Palm of a robot's left hand. Datum: middle of the wrist's end face; z up, x toward the back of the hand, thumb on -y.

- Wrist: oval 42 x 51, screws for 2.9 mm at (±8, ±16), 10 mm hole for five closing lines.
- Finger hinges, along y at x 5: index y -14.25, z -103; middle 3.25, -103; ring 20.75, -98; little 38.25, -88.
- Thumb hinge: (-39, -25, -54), level, along (-0.26, 0.97, 0); the thumb points along (-0.59, -0.16, -0.79).
- Digit roots: 12 wide, radius 7.2 (thumb 9), on 2 mm pins.
- Closing line: 0.7 braid, 30 N, 5 mm to the palm side of a finger's hinge (thumb 6.5), 1.5 off its middle toward -y (thumb: along the axis given). Two return cords run 1.5 off the other way: the elastic cord's braided tail, 5 mm to the back of the hinge (thumb 6.5), and a crossed cord, knotted in the palm, that wraps onto the root's palm side.
- A 3 mm elastic cord, 6 N, opens each digit and needs an anchor.

A back cover starts at x 3 and must come off with the cords strung. Five a year.

Five hinges, one of them at an angle, and some fifteen cord paths meet in one piece, so I print it in tough resin.

It is a hollow body with 2.5 mm walls, thinned to 0.6 mm where the hollow in the palm's face is deepest, and a room from z -11 to -72, open toward the back. That thin spot is weak: the face leans, so the hollow, set 1.2 mm deep at z -52, cuts 1.9 mm deep near z -43. Its depth in PALM_HOLLOW must come down to 0.5, which leaves 1.3 mm of wall. The parting steps up at the wrist and over the knuckles, so every cord stays in the palm when the cover is off.

Each digit gets a fork 12.6 mm wide, 0.3 mm clear on each side of its root. Pin holes are 2.05 mm, with 1.4 mm holes behind those of the fingers to punch the pins out. Index and middle finger share one pin.

The closing lines enter and leave through mouths rounded to 2.5 mm, since 30 N of braid would saw into a sharp edge. The return cords have their own lane on the other side.

The fingers' elastic cords hang by their knots on a four-slot comb near the wrist. The thumb's lies in a 4.4 mm bore. Near each edge, a screw hole holds the cover.

CAD program (build123d, mm):

```python
"""Left palm."""

import functools
from math import atan2, cos, degrees, radians, sin
from build123d import *

PLAY = 0.3
PILOT = {2.2: 1.7, 2.9: 2.3, 3.5: 2.8, 4.2: 3.3}  # for tapping screws
CLEAR = {2: 2.3, 2.2: 2.5, 2.9: 3.2, 3: 3.4, 3.5: 3.9, 4: 4.5, 4.2: 4.6, 6: 6.6, 8: 8.4}
HEAD_ROOM = {2: 4.4, 2.2: 4.6, 2.9: 6.2, 3: 6.2, 3.5: 7.4, 4: 7.6, 4.2: 9, 6: 11}
TENDON_BORE = 9
RING_OVAL = (21, 25.5, 2.2)
PALM_SCREWS = (8, 16)
PALM_ROWS = [(0, *RING_OVAL, 0, 0), (-20, 19.5, 32, 2.4, 1, -2.5), (-45, 17, 37, 2.8, 2.5, -6.5), (-75, 14, 38, 3.4, 4, -10), (-103, 10, 36.5, 5, 5, -12), (-112, 9, 36, 5, 5, -12)]  # then the middle's x, y
THENAR_ROWS = [(-3, 13, 15, 2.2, -4, 4), (-20, 20, 19, 2.2, -9, 9), (-38, 23, 18, 2.2, -17, 15), (-52, 22, 14, 2.4, -27, 21), (-68, 15, 11.5, 2.6, -44, 26)]
WEB_ROWS = [(-36, 12, 10, 2.2, -10, 12), (-52, 19, 13.5, 2.2, -8, 12), (-63, 16, 13, 2.2, -5.5, 11.5), (-73, 12, 12, 2.2, -3.5, 11), (-88, 6, 8, 2.2, 1, 11)]  # from the thumb's ball to the index
PALM_HOLLOW = (60, 1.2, -12, -52)  # radius, depth, y, z
PALM_WALL = 2.5
PALM_ROOM = (-72, -11)
COVER_X = 3
COVER_LIP = 12.5
COVER_SCREW = (-0.5, -45)
COMB_X, COMB_Z, COMB_PITCH, COMB_T = (5, 11, 14), -22, 7.5, 2.5  # its back, the cords, the teeth's tips
FINGER_X, FINGER_Y, FINGER_PITCH = 5, -12, 17.5
KNUCKLE_Z = {"little": -88, "ring": -98, "middle": -103, "index": -103}
FINGER_R = 7.2
ROOT_TONGUE = 12
TENDON_R = 5
TENDON_HOLE = 1.3
LANE = 1.5
LIP_R = 2.5
LIP_BEYOND = 3
ANCHOR_X = {"palm": 2.5, "link": 0.8, "thumb": -3}
ANCHOR_R = 1.5
ELASTIC_D = 3
ELASTIC_BORE = 4.4
PUNCH_HOLE = 1.4
PIN_HOLE = 2.05
PIN_SPANS = {"little": (-14, 9), "ring": (-14, 9), "index": (-26.5, 14)}
THUMB_AT = (-39, 25, -54)
THUMB_TURN = 165
THUMB_TILT = 38
THUMB_R = 9
THUMB_TENDON = 6.5
FORK_END = 0.55
ADD = Mode.ADD
CUT = Mode.SUBTRACT
FACING = {"x": Plane.YZ, "y": Plane.XZ, "z": Plane.XY}
ALONG = {"x": Vector(1, 0, 0), "y": Vector(0, 1, 0), "z": Vector(0, 0, 1)}
FAR = 400


def polar(r, angle):
    return r * cos(radians(angle)), r * sin(radians(angle))


def disc(d, *spots):
    with BuildSketch() as sketch:
        with Locations(*(spots or [(0, 0)])):
            Circle(d / 2)
    return sketch.sketch


def outline(*corners):
    """A polygon; a corner's third number rounds it."""
    area = sum(a[0] * b[1] - a[1] * b[0] for a, b in zip(corners, corners[1:] + corners[:1]))
    face = Face(Wire.make_polygon([c[:2] for c in corners[::1 if area > 0 else -1]]))
    for u, v, *r in corners:
        if r and r[0]:
            face = face.fillet_2d(r[0], [face.vertices().sort_by_distance((u, v, 0))[0]])
    return Sketch([face])


def oblong(u0, u1, v0, v1, r=0):
    return outline((u0, v0, r), (u1, v0, r), (u1, v1, r), (u0, v1, r))


def oval_point(angle, a, b, n):
    """Where a ray from the middle meets an oval of half widths a, b and fullness n (2 is an ellipse)."""
    return polar(((abs(cos(radians(angle))) / a) ** n + (abs(sin(radians(angle))) / b) ** n) ** (-1 / n), angle)


def oval(a, b, n, x=0, y=0, wall=0):
    unit = [oval_point(15 + 11.25 * k + 3.75, 1, 1, n) for k in range(32)]
    rim = Edge.make_spline([(x + (a - wall) * u, y + (b - wall) * v) for u, v in unit], periodic=True, parameters=list(range(33)))
    return Face(Wire([rim]))


def between(rows, z):
    """The row at z, on smooth curves through the given rows that never overshoot them."""
    k = max([0] + [i for i in range(len(rows) - 1) if rows[i][0] >= z])
    rate = lambda i: [(q - p) / (rows[i + 1][0] - rows[i][0]) for p, q in zip(rows[i], rows[i + 1])]
    slope = lambda i: [2 * p * q / (p + q) if p * q > 0 else 0 for p, q in zip(rate(max(i - 1, 0)), rate(min(i, len(rows) - 2)))]
    h = rows[k + 1][0] - rows[k][0]
    t = (z - rows[k][0]) / h
    return [(1 + 2 * t) * (1 - t) ** 2 * a + t * (1 - t) ** 2 * h * p + t * t * (3 - 2 * t) * b + t * t * (t - 1) * h * q for a, b, p, q in zip(rows[k], rows[k + 1], slope(k), slope(k + 1))]


def skin(rows, top=None, end=None, wall=0, count=10):
    """A smooth solid down z through rows of ovals; with a wall, the room inside it."""
    top, end = rows[0][0] if top is None else top, rows[-1][0] if end is None else end
    levels = [between(rows, top + (end - top) * k / (count - 1)) for k in range(count)]
    return Solid.make_loft([oval(*row[1:], wall=wall).outer_wire().moved(Pos(0, 0, row[0])) for row in levels])


def pad(sketch, axis, a, b, mode=ADD, at=Location()):
    """Extrudes a sketch from a to b along an axis. Its coordinates are y z, x z or x y."""
    faces = [at * (Pos(ALONG[axis] * min(a, b)) * FACING[axis].location) * face for face in sketch.faces()]
    extrude(faces, abs(b - a), dir=way(at, ALONG[axis]), mode=mode)


def bore(axis, d, a, b, *spots, at=Location()):
    pad(disc(d, *spots), axis, a, b, CUT, at)


def turned(axis, profile, mode=ADD, at=Location()):
    """Revolves a profile of (diameter, place along the axis, corner radius)."""
    plane = {"x": Plane.YX, "y": Plane.XY, "z": Plane.XZ}[axis]
    face = at * plane.location * outline(*[(d / 2, *rest) for d, *rest in profile]).face()
    revolve(face, Axis(at.position, way(at, ALONG[axis])), mode=mode)


def sunk(axis, screw, face, floor, end, *spots, at=Location()):
    """A counterbore from face to floor, and its clearance hole on to end."""
    bore(axis, HEAD_ROOM[screw], face, floor, *spots, at=at)
    bore(axis, CLEAR[screw], floor, end, *spots, at=at)


def spot(frame, *point):
    return (frame * Pos(*point)).position


def way(frame, direction):
    return spot(frame, Vector(direction)) - frame.position


PALM_SCREW_SPOTS = [(u * PALM_SCREWS[0], v * PALM_SCREWS[1]) for u in (-1, 1) for v in (-1, 1)]
THUMB_FRAME = Pos(*THUMB_AT) * Rot(0, 0, THUMB_TURN) * Rot(0, -THUMB_TILT, 0)
THUMB_RUN, THUMB_MOUTH, MOUTH_ROOM = 46, 35, 8  # of the cords' holes and of the closing line's, from the thumb's hinge back into the palm; the room over a bell mouth
THUMB_CORD = Pos(THUMB_TENDON, 0, THUMB_R) * Rot(0, -degrees(atan2(THUMB_TENDON, THUMB_RUN - THUMB_R)), 0)  # z up the bore for the thumb's elastic cord


def knuckle(finger):
    return Pos(FINGER_X, FINGER_Y + FINGER_PITCH * (list(KNUCKLE_Z).index(finger) - 1.5), KNUCKLE_Z[finger])


def lip_at(r):
    """From a hinge to where the closing line's lips start, the same on both sides, so that each bends it by half of the hinge's angle."""
    return r + LIP_BEYOND


def lane(sketch, y, at=Location()):
    """A cord's square channel, from its outline in x z."""
    pad(sketch, "y", y - TENDON_HOLE / 2, y + TENDON_HOLE / 2, CUT, at)


def anchor_way(r, x, start):
    """From its knot at start, a crossed cord comes out of a fork at x, over a rounded edge, and so lies on the next link's drum from the top. The hinge is at the origin."""
    (x0, z0), half, floor = start, TENDON_HOLE / 2, r + 0.9
    lean = lambda z: x + (x0 - x) * (z - floor) / (z0 - floor)
    return outline((x0 - half, z0), (x - half, floor, ANCHOR_R), (x - 4, floor), (x - 4, r - 1), (lean(r - 1) + half, r - 1), (x0 + half, z0))


def swing_room(r, toward):
    """What the next segment sweeps round a hinge, in x z; toward is 1 if the piece itself lies above the hinge, -1 if below."""
    reach = 3 * r
    return disc(2 * (r + PLAY)) + oblong(-reach, reach, -toward * reach, toward * r * FORK_END) + oblong(-reach, 0, 0, toward * (r + 0.9))


def knuckle_fork(frame, r, band, reach):
    """Rounds the palm to a fork for one digit's root."""
    beyond = oblong(-reach, reach, -3 * reach, 2) + oblong(-reach, -r, 0, r + 1.5)
    pad(beyond - disc(2 * r) - oblong(-r, r, 0, 3), "y", *band, CUT, frame)
    pad(swing_room(r, 1), "y", -ROOT_TONGUE / 2 - PLAY, ROOT_TONGUE / 2 + PLAY, CUT, frame)


@functools.cache
def hand_body():
    with BuildPart() as hand:
        add(skin(PALM_ROWS, count=12))
        r, deep, y, z = PALM_HOLLOW
        _, a, _, _, x, _ = between(PALM_ROWS, z)
        with Locations((x - a + deep - r, y, z)):
            Sphere(r, rotation=(0, 0, 180), mode=CUT)
        for k, finger in enumerate(KNUCKLE_Z):
            knuckle_fork(knuckle(finger), FINGER_R, (-FINGER_PITCH * (1 if k == 0 else 0.5), FINGER_PITCH * (1 if k == 3 else 0.5)), 16)
        with BuildPart():  # the ball of the thumb
            add(skin(THENAR_ROWS))
            knuckle_fork(THUMB_FRAME, THUMB_R, (-30, 30), 30)
        add(skin(WEB_ROWS))
        add(skin(PALM_ROWS, PALM_ROOM[1], PALM_ROOM[0], PALM_WALL, 8), mode=CUT)
        turned("z", [(0, 0), (TENDON_BORE + 1, 0), (TENDON_BORE + 1, -4), (TENDON_BORE + 9, PALM_ROOM[1] - 0.5), (0, PALM_ROOM[1] - 0.5)], CUT)
        bore("z", PILOT[2.9], -10, 0, *PALM_SCREW_SPOTS)
        for finger, span in PIN_SPANS.items():
            bore("y", PIN_HOLE, *span, at=knuckle(finger))
            bore("y", PUNCH_HOLE, -FAR, FAR, at=knuckle(finger))  # to drive the pin out
        bore("y", PIN_HOLE, -20, 20, at=THUMB_FRAME)
        bore("z", ELASTIC_BORE, -THUMB_R, THUMB_RUN - THUMB_R + 2, at=THUMB_FRAME * THUMB_CORD)
    return hand.part


def back_of_hand(gap=0, step_gap=0):
    """The cover's side of the parting, in x z. It steps up at the wrist and over the knuckles, so that the cover holds no cord and lifts off by itself."""
    (low, high), side, lip = PALM_ROOM, COVER_X + gap, COVER_LIP + gap
    return outline((lip, 1), (lip, high - step_gap), (side, high - step_gap), (side, low + step_gap), (lip, low + step_gap), (lip, -FAR), (FAR, -FAR), (FAR, 1))


def cover_screws():
    """Each edge of the hand, and the y of the face under its screw's head."""
    _, _, b, _, _, y = between(PALM_ROWS, COVER_SCREW[1])
    return [(side, y + side * (b - 1.3)) for side in (-1, 1)]


def comb_slot(finger):
    return (list(KNUCKLE_Z).index(finger) - 1.5) * COMB_PITCH


def bell_mouthed(r, tendon, y, top, at):
    """The closing line's hole in the palm, with a lip all round at both ends."""
    low, high, rim = lip_at(r) - LIP_R, top + PLAY, TENDON_HOLE / 2 + LIP_R
    section = oblong(0, rim - PLAY, low, high + MOUTH_ROOM) - oblong(TENDON_HOLE / 2, FAR, low, high, LIP_R)
    place = at * Pos(-tendon, y, 0)
    revolve(place * Plane.XZ.location * section.face(), Axis(place.position, way(place, ALONG["z"])), mode=CUT)


def palm_piece(hand):
    """Both hands take the same digits, so the palm that is mirrored has its lanes the other way round."""
    (back, cords, tips), half = COMB_X, 2 * COMB_PITCH
    with BuildPart() as palm:
        add(hand_body())
        pad(back_of_hand(), "y", -FAR, FAR, CUT)
        for finger in KNUCKLE_Z:
            floor = PALM_ROOM[0] - KNUCKLE_Z[finger]
            bell_mouthed(FINGER_R, TENDON_R, -hand * LANE, floor, knuckle(finger))
            lane(anchor_way(FINGER_R, ANCHOR_X["palm"], (ANCHOR_X["palm"], floor + 1)), hand * LANE, knuckle(finger))
            bore("z", TENDON_HOLE, 0, floor + 1, (TENDON_R, hand * LANE), at=knuckle(finger))
        bell_mouthed(THUMB_R, THUMB_TENDON, -hand * LANE, THUMB_MOUTH, THUMB_FRAME)
        lane(anchor_way(THUMB_R, ANCHOR_X["thumb"], (ANCHOR_X["thumb"], THUMB_RUN)), hand * LANE, THUMB_FRAME)
        top = PALM_ROOM[1]
        pad(outline((back, top), (back, COMB_Z), (tips, COMB_Z), (tips, COMB_Z + COMB_T), (back + COMB_T, COMB_Z + COMB_T, 1), (back + COMB_T, top)), "y", -half, half)  # the elastic cords' knots sit on this comb
        for finger in KNUCKLE_Z:
            y, room = comb_slot(finger), ELASTIC_D / 2 + 0.1
            pad(outline((cords - room, y - room, 1.2), (tips + 1, y - room), (tips + 1, y + room), (cords - room, y + room, 1.2)), "z", COMB_Z, COMB_Z + COMB_T, CUT)
        for side, y in cover_screws():
            sunk("y", 2.2, side * FAR, y, y - side * PALM_WALL, COVER_SCREW)
    return palm.part


@functools.cache
def make_left_palm():
    return mirror(palm_piece(-1), Plane.XZ)


result = make_left_palm()
```
